A two-finger fruit gripper has one servo. A gear on the servo swings the first finger's link, and this part must swing the second one in mirror image. Five grippers are built a year.

- Driving gear: module 1, 24 teeth, 20 degrees, 3 mm wide, 24 mm away. With a tooth on its link's line, it lies from 1 to 4 mm above the gripper's base plate.
- Pivot: a fixed brass bush, 4.95 mm across, on the base plate.
- Link: a 3 mm plate that lies on this part, 4 mm above the base plate. It has holes for M2 screws on a 16 mm circle, 45 degrees apart, one of them on the link's line.
- Motion: 27.5 degrees, back and forth, for every fruit.
- Load: half of the servo's 0.8 N m peak.
- Damp air, fruit juice, no regular oiling.

Equal and opposite motion needs the same gear again: module 1, 24 teeth, 3 mm wide. I turn it from C360 brass, ream and hob it, and plate it with nickel against juice.

- The tooth force is 0.4 / 0.012 = 33 N. With a form factor of 0.34 the root sees 33 / (3 x 1 x 0.34) = 32 MPa.
- The 5 mm reamed bore has 0.05 mm of play on the bush.
- A hub 10 mm across and 0.9 mm high reaches down to 0.1 mm above the base plate. It holds the teeth level with the driving gear's.
- Four M2 threads take the link's screws directly. They are turned half a tooth, 7.5 degrees, against the teeth. Where the first gear has a tooth this one needs a gap, and without the turn the two links wouldn't stand in mirror image.

The part in build123d (millimetres):

```python
"""Follower gear. z = 0 is the underside of its teeth, 1 mm above the base plate; seen from above, the link's line lies 7.5 degrees clockwise from x."""

import math
from build123d import *

SMALL = dict(w=28.5, l=46.5, h=34, nose=11.25, horn=20.5, pcd=16, m=2, boss=8)  # X-series bus servo, 430 frame
HORN_H = 2
GRIP_T = 3
MODULE, GEAR_TEETH, GEAR_W, GEAR_HUB, BACKLASH = 1, 24, 3, 2, 0.15
FOLLOWER_HUB = HORN_H + GEAR_HUB - GRIP_T - 0.1
PIN_D = 5
PIN_FOOT = 8
HIGH = (Align.CENTER, Align.CENTER, Align.MAX)
Z = Vector(0, 0, 1)


def ring(d, count, start=0):
    return [(d / 2 * math.cos(a), d / 2 * math.sin(a)) for a in (math.radians(start + 360 / count * k) for k in range(count))]


def drill(d, depth):
    """A hole that goes down from each current location."""
    Cylinder(d / 2, depth, align=HIGH, mode=Mode.SUBTRACT)


def involute_gear():
    """The section of a 20 degree spur gear with a tooth on +x."""
    pitch, angle = MODULE * GEAR_TEETH / 2, math.radians(20)
    base, root, tip = pitch * math.cos(angle), pitch - 1.25 * MODULE, pitch + MODULE
    roll = lambda r: math.tan(a := math.acos(min(base / r, 1))) - a
    half = lambda r: (math.pi * MODULE / 2 - BACKLASH) / 2 / pitch + roll(pitch) - roll(r)
    point = lambda r, a: Vector(r * math.cos(a), r * math.sin(a))
    step, edges = 2 * math.pi / GEAR_TEETH, []
    for k in range(GEAR_TEETH):
        rise, fall = ([point(r, k * step + s * half(r)) for r in (root, base, pitch, tip)] for s in (-1, 1))
        edges += [Edge.make_line(*rise[:2]), Edge.make_three_point_arc(*rise[1:]), Edge.make_three_point_arc(rise[3], point(tip, k * step), fall[3]), Edge.make_three_point_arc(*fall[:0:-1]),
                  Edge.make_line(fall[1], fall[0]), Edge.make_three_point_arc(fall[0], point(root, (k + 0.5) * step), point(root, (k + 1) * step - half(root)))]
    return Face(Wire(edges))


HALF_TOOTH = 180 / GEAR_TEETH

with BuildPart() as gear:
    extrude(involute_gear(), amount=GEAR_W, dir=Z)
    Cylinder(PIN_FOOT / 2 + 1, FOLLOWER_HUB, align=HIGH)
    Hole(PIN_D / 2)
    with Locations(*[(*p, GEAR_W) for p in ring(SMALL["pcd"], 4, -HALF_TOOTH)]):
        drill(2, GEAR_W)

result = gear.part
```
